A gear shaft in a robot's oil-filled forearm case needs its end bearing moved by a few tenths of a millimetre from outside, to take out tooth play with the case shut. The bearing's cup is 52 mm across and sits, with a 0.5 mm shim, in a 16.75 mm deep space; the case wall, 28 mm thick, offers a 70 mm bore with a lead-in 1.7 mm long, centred 0.25 mm above the shaft's nominal axis, under an outer recess of 84.5 mm that is 9.8 mm deep, with four M10 threads on a 98 mm circle for clamping washers of 28 mm. The driven gear lies level beside the shaft and the motor pinion below it, a flat tie of 9.5 × 6.35 mm must turn a matching part at the far end, the bearing load peaks near 12 kN, and 200 are needed a year.

The cap is an eccentric. Its outside turns in the wall's bore, and the cup's seat is bored 0.25 mm off that centre. At the start the throw points down at the pinion, so a small turn moves the shaft sideways toward the driven gear and hardly changes the pinion's distance: 0.1 mm sideways takes 24° and lifts the shaft 0.02 mm. The full 0.25 mm takes 90° and lifts it 0.25 mm, which adds about 0.18 mm of play at the pinion.

It is turned from C45. The 69.97 mm spigot has 0.03 mm of play, so it turns by hand without adding much play of its own. Over the 12.7 mm of length left beside the O-ring groove and the lead-ins, 12 kN gives about 13.5 MPa.

An O-ring groove round the spigot keeps the oil in. The 84 mm head is 10 mm thick and stands 0.2 mm proud of its recess, so the washers press on the head, and only their outer edges heel on the wall.

A slot of 15.5 × 6.5 mm, 5 mm deep in the seat's floor, takes the tie. A 30205 needs 2 mm free behind its cup for the cage, and over a flat floor the shim would give only 0.5 mm. So the floor has a recess 42 mm across and 1.5 mm deep, centred on the seat; the shim rests on the rim, and 3.5 mm of the slot's depth is left to turn the tie. The tie has 0.5 mm of play at each end, so at least 2.5 mm of it stays in that depth. Three holes on a 62 mm circle take a pin spanner; the odd one shows where the throw points.

The part in build123d (millimetres):

```python
"""Lay cap.

Z is the axis of the wall's bore and points out of the case; z = 0 is the wall's outer face.
The throw points to +Y, which is down at the start.
Most of the sizes, and all contours in TURNED but "lay_cap", belong to other pieces of the robot.
"""

import math
from collections import namedtuple
from build123d import *

LEAD = 1
SLIP = 0.05
PRESS = 0.04
TIGHT = 0.1
SHIM = 0.5
PITCH = {3: 0.5, 4: 0.7, 5: 0.8, 6: 1, 8: 1.25, 10: 1.5, 12: 1.75, 16: 2, 20: 2.5, 24: 3}
CLEAR = {3: 3.4, 4: 4.5, 5: 5.5, 6: 6.6, 8: 9, 10: 11, 12: 13.5, 16: 17.5, 20: 22, 24: 25}
POINT = 0.3  # height of a drill's point, in diameters
Holes = namedtuple("Holes", "places d depth kind pitch", defaults=("drill", None))  # kind: drill, tap or ream
Seat = namedtuple("Seat", "place d depth lead angle", defaults=(LEAD, 45))  # a flat-bottomed bore with its lead-in, and that one's angle to the axis
Gear = namedtuple("Gear", "module teeth width shift backlash", defaults=(0, 0.06))  # backlash: what the hob takes off each tooth's thickness
Bearing = namedtuple("Bearing", "bore d width")
Reducer = namedtuple("Reducer", "carrier length spigot body start flange seat back circle count screw bolt_circle bolts bolt bore")


def facing(x_dir, z_dir):
    return lambda x=0, y=0, z=0: Plane((x, y, z), x_dir, z_dir).location


top, under = facing((1, 0, 0), (0, 0, 1)), facing((1, 0, 0), (0, 0, -1))


def ring(place, circle, count, start=None):
    start = 180 / count if start is None else start
    return [place * Rot(0, 0, start + 360 * k / count) * Pos(circle / 2, 0, 0) for k in range(count)]


def journal(bearing):
    """The shaft for an inner ring, m5 or k5."""
    return bearing.bore + (0.03 if bearing.bore > 60 else 0.012)


def nest(bearing):
    """The bore for an outer ring, N7 or K7."""
    return bearing.d - (0.03 if bearing.d > 60 else 0.012)


MAIN_REDUCER = Reducer(carrier=250, length=145, spigot=80, body=330, start=10, flange=400, seat=120, back=145, circle=368, count=16, screw=12, bolt_circle=200, bolts=9, bolt=16, bore=0)
TURN_REDUCER = Reducer(carrier=100, length=60, spigot=30, body=134, start=6, flange=170, seat=10, back=26, circle=152, count=12, screw=6, bolt_circle=78, bolts=9, bolt=10, bore=0)
SPIGOT = 6
SPIGOT_SEAT = 8
CENTRE_GEAR = Gear(4, 97, 30)
TUBE_GEAR, LAY_PINION = Gear(2.5, 108, 64, -0.4), Gear(2.5, 18, 67, 0.4)
LAY_GEAR = Gear(1.5, 152, 24, -0.4)
BEND_GEAR = Gear(2, 80, 16)
ELBOW_BEARING, TUBE_BEARING, LAY_BEARING = Bearing(60, 110, 23.75), Bearing(140, 190, 32), Bearing(25, 52, 16.25)  # 30212, 32928, 30205
ROD_BEARING, CRANK_BEARING, TILT_BEARING, IDLER_BEARING = Bearing(50, 90, 28), Bearing(100, 150, 37), Bearing(80, 125, 22), Bearing(25, 52, 15)  # BS2-2210, 23020, 6016, 6205
PIPE_SEAL, ELBOW_SEAL, TUBE_SEAL, GUIDE_SEAL = Bearing(120, 150, 12), Bearing(70, 90, 10), Bearing(160, 190, 15), Bearing(60, 80, 8)  # DIN 3760
INPUT_D = 21
INPUT_BORE = INPUT_D + 0.02
PIN_D = 57.15
PIPE_BORE, PIPE_Z = 107.95, (210, 468)
BALANCER_Y = 55
BALANCER_BEARING = Bearing(25, 52, 23)
SHAFT_BORE, SHAFT_FLANGE, SHAFT_Y, SHAFT_TIP, SHAFT_SHOULDER = 45, (54, 5), 154, 22, (32, 3)  # the flange's seat; the tip in the bush; what bears on the inner ring
BALANCER_BUSH_Y = -90
CENTRE_HUB = 136
CENTRE_WEB = 18
PIN_MOUTH_Z = 372
PIN_SOCKET = 76
PIN_END_Z = 234
LEG_GAP = (-46, 100)
LEG_ROOM = (LEG_GAP[0] + 2, LEG_GAP[1] + 15)
CUP_Y = 100
LUG_IN = 34
LUG_OUT = 80
LUG_BORE = 62
ROD_HALF = 30
TRUNNION_COLLAR = 21
TRUNNION_ROOT = 36
PIN_FLANGE, PIN_RIM, PIN_END, BUSH_WELL = 76, 6, 52, 11  # the rod shaft is pressed up to its flange; the screw draws the thrust bush in until it clamps the bearing
NOSE_X = 205
CASE_X = -240
ELBOW_BOSS = 82
CHANNEL = 30
LID_PAD = 28
TUBE_REAR, TUBE_FRONT, TUBE_BORE, TUBE_D, TUBE_WAIST = -165, 420, 90, 204, 176
JOINT_D = 222
JOINT_T = 18
JOINT_SPIGOT = 170
FRONT_CUP = 140
REAR_CUP = -118
GEAR_WEB = 17
TUBE_GEAR_X = REAR_CUP - TUBE_BEARING.width - SHIM
LAY_CUP, LAY_BOSS, LAY_GEAR_X, LAY_SEAT, LAY_JOURNAL = -128, -143, -214, 30, 15
LAY_GRIP = 0.08  # of the lay gear on its seat, which carries the reversing torque; the key backs it up
ECCENTRIC = 0.25
LAY_SLEEVE = 70
LAY_FLOOR = 8
LAY_RIM = (84, 10)
LAY_PROUD = 0.2
TIE_SLOT = (15.5, 6.5, 5)
LAY_PLAY = 0.03
LAY_SPAN = LAY_CUP - LAY_BEARING.width - CASE_X  # between the two cones
GEAR_SEAT = journal(TUBE_BEARING) - PRESS / 2  # the tube gear goes on warm, and has no play to run out by
GUIDE_BORE, GUIDE_LONG = 50.8, 94  # cable guide in the tube gear
STUB_ROOT = 65
NUT = Bearing(55, 75, 13)
STUB_D = STUB_ROOT + 2 * PRESS
STUB_GROOVE = (59, 8)
STUB_LOCK_Y = 45
GEAR_FLOOR = 120
GEAR_Y = 141
SEAM = [(-112, -125), (-90, -205)]  # y and x at both ends of the ramp in the cable cover's seam
NECK_BORE = 150
TILT_CABLE_Y = -86
TRUNNION_BORE = 46
TRUNNION_SEAT = 4
TRUNNION_RIM = (92, 4)
IDLER_SEAT, IDLER_FOOT, IDLER_ROOT, IDLER_HUB, IDLER_LIP = 5, (44, 15), 32, (68, -7), (46, 14)  # foot, hub and lip: diameter, z
CIRCLIP = Bearing(47, 55, 2)  # DIN 472 52 x 2
FLANGE_D = 200
FLANGE_T = 34
FLANGE_RIM = 22
FLANGE_PILOT = 100
PLATE_D = 184
PLATE_T = 20


def spun(points):
    """The solid of a half section (diameter, z) about Z."""
    return Solid.revolve(Face(Wire.make_polygon([(d / 2, 0, z) for d, z in points])), 360, Axis.Z)


def steps(z, *lands, lead=LEAD, bore=False):
    """A turned contour (diameter, z) from z upward through lands (diameter, to z), with a chamfer on each outside corner."""
    way, points = -1 if bore else 1, []
    for k, (d, end) in enumerate(lands):
        first, last = (min(lead, max(way * (d - lands[j][0]) / 2 - 0.3, 0)) if 0 <= j < len(lands) else lead for j in (k - 1, k + 1))
        points += [(d - 2 * way * first, z)] * (first > 0) + [(d, z + first), (d, end - last)] + [(d - 2 * way * last, end)] * (last > 0)
        z = end
    return points


def half_section(outside, inside=None):
    """The sketch between an outer and an inner turned contour."""
    inside = inside or [(0, outside[0][1]), (0, outside[-1][1])]
    return Face(Wire.make_polygon([(d / 2, 0, z) for d, z in outside + inside[::-1]]))


def pilot(holes):
    """Diameter and depth of the drill for a set of holes."""
    if holes.kind == "tap":
        pitch = holes.pitch or PITCH[holes.d]
        return round(holes.d - pitch + 0.001 * (holes.d < 12), 1), holes.depth + 2 * pitch
    return holes.d - 0.3 * (holes.kind == "ream"), holes.depth


def drilled(*sets):
    """What drills, taps and reamers take out."""
    tools = []
    for holes in sets:
        d, depth = pilot(holes)
        mouth = [(holes.d, 0)] + [(holes.d, -holes.depth), (d, -holes.depth)] * (holes.kind != "drill")
        tool = spun([(0, 0), *mouth, (d, -depth), (0, -depth - POINT * d)])
        tools += [at * tool for at in holes.places]
    return tools


def bored(*seats):
    """What the mill takes out of seats."""
    return [s.place * spun([(0, 0), *[(s.d + 2 * s.lead, 0)] * bool(s.lead), (s.d, -s.lead / math.tan(math.radians(s.angle))), (s.d, -s.depth), (0, -s.depth)]) for s in seats]


def tip_d(gear):
    return round(gear.module * (gear.teeth + 2 + 2 * gear.shift), 2)


SUB = Mode.SUBTRACT


def undercut(d, z, pitch):
    """The relief between a shoulder at z and its thread, as lands."""
    return [(d - 1.5 * pitch, z + 2 * pitch)]


def blank(gear, z=0):
    return steps(z, (tip_d(gear), z + gear.width), lead=0)


COLLAR_Z, CONE_Z, LOCK_Z = ELBOW_BOSS - CHANNEL, CUP_Y + ELBOW_BEARING.width - CHANNEL, STUB_LOCK_Y - CHANNEL  # along the elbow shaft; its collar ends short of the cone, so the nut sets the preload
PIN_SHOULDER = LUG_OUT - ROD_BEARING.width / 2
LAY_PINION_Z, LAY_GEAR_Z = 2, LAY_CUP - LAY_BEARING.width - LAY_GEAR_X
TUBE_RIM_Z, TUBE_RECESS = -2.5, TUBE_GEAR_X - TUBE_REAR
CAP_RING = (LAY_SLEEVE - LAY_PLAY, -22, 2.5)  # the lay cap's O-ring
IDLER_BEARING_Z = IDLER_LIP[1] - IDLER_BEARING.width
IDLER_LONG, CIRCLIP_Z = GEAR_Y + IDLER_BEARING_Z - GEAR_FLOOR + IDLER_SEAT, IDLER_BEARING_Z - CIRCLIP.width - 0.15
TRUNNION_LONG = TILT_CABLE_Y + TRUNNION_SEAT - SEAM[0][0]
SHAFT_RING, BUSH_LONG = SHAFT_Y - BALANCER_Y - BALANCER_BEARING.width / 2, BALANCER_Y - BALANCER_BEARING.width / 2 - BALANCER_BUSH_Y  # from the balancer shaft's flange, and from its bush's outer end, to the bearing
SHAFT_LONG, SHAFT_SEAT, BUSH_SEAT = SHAFT_RING + BALANCER_BEARING.width + SHAFT_TIP, SHAFT_Y - LEG_ROOM[1], LEG_ROOM[0] - BALANCER_BUSH_Y  # beyond their seats both are turned down to pass the bores
TURNED = {
    "cable_pipe": (steps(PIPE_Z[0], (PIPE_SEAL.bore + TIGHT, PIPE_Z[1]), lead=1.5), steps(PIPE_Z[0], (PIPE_BORE, PIPE_Z[1]), lead=2, bore=True)),
    "stop_pin": (steps(PIN_END_Z, (PIN_D, PIN_MOUTH_Z + PIN_SOCKET), lead=1.9), None),
    "centre_gear": (blank(CENTRE_GEAR), steps(0, (CENTRE_HUB, CENTRE_WEB), (330, CENTRE_GEAR.width), bore=True)),
    "crank_trunnion": (steps(-TRUNNION_ROOT, (MAIN_REDUCER.spigot + TIGHT, 0), (PIPE_SEAL.bore, TRUNNION_COLLAR), (journal(CRANK_BEARING), TRUNNION_COLLAR + CRANK_BEARING.width), lead=1.5), None),
    "elbow_shaft": (steps(0, (STUB_D, COLLAR_Z))[:2] + steps(0, (STUB_D, LOCK_Z - STUB_GROOVE[1] / 2), (STUB_GROOVE[0], LOCK_Z + STUB_GROOVE[1] / 2), (STUB_D, COLLAR_Z), lead=0)[1:]
                    + steps(COLLAR_Z, (ELBOW_SEAL.bore, CUP_Y - CHANNEL), (journal(ELBOW_BEARING), CONE_Z - 4), *undercut(NUT.bore, CONE_Z - 4, 2), (NUT.bore, CONE_Z + NUT.width + 2)), None),
    "rod_shaft": (steps(-PIN_RIM, (PIN_FLANGE, 0), (LUG_BORE + PRESS, PIN_SHOULDER), (journal(ROD_BEARING), LUG_OUT + PIN_END)), None),
    "thrust_bush": (steps(0, (LUG_BORE + PRESS / 2, PIN_SHOULDER)),
                    steps(0, (18, BUSH_WELL), (CLEAR[10], LUG_OUT - PIN_END - 2), (ROD_BEARING.bore, PIN_SHOULDER - LEAD), lead=0, bore=True) + [(ROD_BEARING.bore + 2 * LEAD, PIN_SHOULDER)]),
    "balancer_shaft": (steps(-SHAFT_FLANGE[1], (SHAFT_FLANGE[0], 0), (SHAFT_BORE + PRESS, SHAFT_SEAT), (SHAFT_BORE - 2, SHAFT_RING - SHAFT_SHOULDER[1]), (SHAFT_SHOULDER[0], SHAFT_RING), (journal(BALANCER_BEARING), SHAFT_LONG), lead=0.5), None),
    "balancer_bush": (steps(0, (SHAFT_BORE + PRESS / 2, BUSH_SEAT), (SHAFT_BORE - 2, BUSH_LONG - SHAFT_SHOULDER[1]), (SHAFT_SHOULDER[0], BUSH_LONG), lead=0.5), None),
    "rod_seal": (steps(ROD_BEARING.width / 2, (ROD_BEARING.d + PRESS, ROD_HALF), (104, LUG_IN - 1), lead=0.5), steps(ROD_BEARING.width / 2, (78, ROD_BEARING.width / 2 + 2), (LUG_BORE + 0.3, LUG_IN - 1), lead=0.5, bore=True)),
    "forearm_tube": (steps(TUBE_REAR, (journal(TUBE_BEARING), REAR_CUP + 3))[:-1] + [(TUBE_BEARING.bore - 2, REAR_CUP + 12), (TUBE_BEARING.bore - 2, FRONT_CUP - 12)]
                     + steps(FRONT_CUP - 3, (journal(TUBE_BEARING), FRONT_CUP + TUBE_BEARING.width), (TUBE_SEAL.bore, NOSE_X + 3), (TUBE_D, NOSE_X + 40))[1:-1]
                     + [(TUBE_WAIST, TUBE_FRONT - JOINT_T - 20)] + steps(TUBE_FRONT - JOINT_T - 20, (TUBE_WAIST, TUBE_FRONT - JOINT_T), (JOINT_D, TUBE_FRONT), (JOINT_SPIGOT - 3 * SLIP, TUBE_FRONT + SPIGOT))[2:],
                     [(TUBE_BORE, TUBE_REAR), (TUBE_BORE, REAR_CUP), (108, REAR_CUP + 40), (108, NOSE_X - 20), (NECK_BORE, NOSE_X + 40), (NECK_BORE - 10, TUBE_FRONT + SPIGOT)]),
    "tube_gear": (blank(TUBE_GEAR, TUBE_RIM_Z),
                  steps(TUBE_RIM_Z, (TUBE_BEARING.d, 0), (GEAR_SEAT, TUBE_RECESS), (GUIDE_SEAL.bore, TUBE_RECESS + GEAR_WEB), (220, TUBE_RIM_Z + TUBE_GEAR.width), bore=True)),
    "lay_sleeve": (steps(LAY_BOSS - LAY_CUP - LAY_FLOOR, (LAY_SLEEVE - LAY_PLAY, 0), lead=0.5), None),
    "lay_cap": (steps(-LID_PAD, (LAY_SLEEVE - LAY_PLAY, LAY_PROUD - LAY_RIM[1]), (LAY_RIM[0], LAY_PROUD), lead=0.5), None),
    "lay_shaft": (steps(-LAY_JOURNAL, (journal(LAY_BEARING), 0), (32, LAY_PINION_Z), lead=0.5)[:-2] + [(32, LAY_PINION_Z), *blank(LAY_PINION, LAY_PINION_Z), (36, LAY_PINION_Z + LAY_PINION.width)]
                  + [(36, LAY_GEAR_Z), (LAY_SEAT + LAY_GRIP, LAY_GEAR_Z)] + steps(LAY_GEAR_Z, (LAY_SEAT + LAY_GRIP, LAY_SPAN), (journal(LAY_BEARING), LAY_SPAN + LAY_JOURNAL), lead=0.5)[2:], None),
    "lay_gear": (blank(LAY_GEAR), steps(0, (LAY_SEAT, LAY_GEAR.width), bore=True)),
    "cable_guide": (steps(0, (GUIDE_SEAL.bore + TIGHT, GUIDE_LONG)), steps(0, (GUIDE_BORE, GUIDE_LONG), lead=1.5, bore=True)),
    "wrist_gear": (blank(BEND_GEAR), steps(0, (INPUT_BORE, BEND_GEAR.width), lead=0.5, bore=True)),
    "idler_gear": (steps(IDLER_HUB[1], (IDLER_HUB[0], 0), (tip_d(BEND_GEAR), BEND_GEAR.width), lead=0),
                   steps(IDLER_HUB[1], (nest(IDLER_BEARING), CIRCLIP_Z), bore=True)[:2]
                   + steps(IDLER_HUB[1], (nest(IDLER_BEARING), CIRCLIP_Z), (CIRCLIP.d, IDLER_BEARING_Z), (nest(IDLER_BEARING), IDLER_LIP[1]), (IDLER_LIP[0], BEND_GEAR.width), lead=0, bore=True)[1:]),
    "idler_pin": (steps(0, (IDLER_FOOT[0] - SLIP, IDLER_FOOT[1]), (IDLER_ROOT, IDLER_LONG), (journal(IDLER_BEARING), IDLER_LONG + IDLER_BEARING.width - 0.5), lead=0.5), steps(0, (CLEAR[12], IDLER_LONG + IDLER_BEARING.width - 0.5), lead=0, bore=True)),
    "tilt_trunnion": (steps(0, (journal(TILT_BEARING), TRUNNION_LONG), (TRUNNION_RIM[0], TRUNNION_LONG + TRUNNION_RIM[1]), lead=0.5), steps(0, (TRUNNION_BORE, TRUNNION_LONG + TRUNNION_RIM[1]), lead=2, bore=True)),
    "tool_flange": (steps(-FLANGE_T, (110, -FLANGE_RIM), (FLANGE_D, 0), lead=1.5), steps(-FLANGE_T, (TURN_REDUCER.spigot, -SPIGOT_SEAT), (FLANGE_PILOT, 0), bore=True)),
    "tool_adapter": (steps(-SPIGOT, (FLANGE_PILOT - SLIP, 0), (PLATE_D, PLATE_T), lead=1.5), None),
}
LAY_CAP_SEAT = Seat(under(0, ECCENTRIC, -LID_PAD), nest(LAY_BEARING), LAY_BEARING.width + SHIM)
LAY_CAP_RELIEF = Seat(LAY_CAP_SEAT.place * Pos(0, 0, -LAY_CAP_SEAT.depth), 42, 2 - SHIM, 0)  # with the shim, which rests on its rim, it leaves the bearing's cage 2 mm
SPANNER_HOLES = [Holes(ring(top(0, 0, LAY_PROUD), 62, 4, 0)[:3], 4, 5)]  # the odd one marks the throw


def turned(name, holes=(), seats=()):
    with BuildPart() as piece:
        revolve(half_section(*TURNED[name]), Axis.Z)
        for cuts in (bored(*seats), drilled(*holes)):
            if cuts:
                add(cuts, mode=SUB)
    return piece.part


def tie_slot(seat):
    """Its mouth, on the floor of a cup's seat."""
    return seat.place * Pos(0, 0, -seat.depth)


def ring_groove(d, z, cord):
    """The groove for an O-ring in a pilot, from z up."""
    return spun([(d - 1.6 * cord, z), (d, z), (d, z + 1.32 * cord), (d - 1.6 * cord, z + 1.32 * cord)])


with BuildPart() as cap:
    add(turned("lay_cap", SPANNER_HOLES, [LAY_CAP_SEAT, LAY_CAP_RELIEF]))
    add(ring_groove(*CAP_RING), mode=SUB)
    with BuildSketch(Plane(tie_slot(LAY_CAP_SEAT))):
        SlotOverall(*TIE_SLOT[:2])
    extrude(amount=-TIE_SLOT[2], mode=SUB)

result = cap.part
```
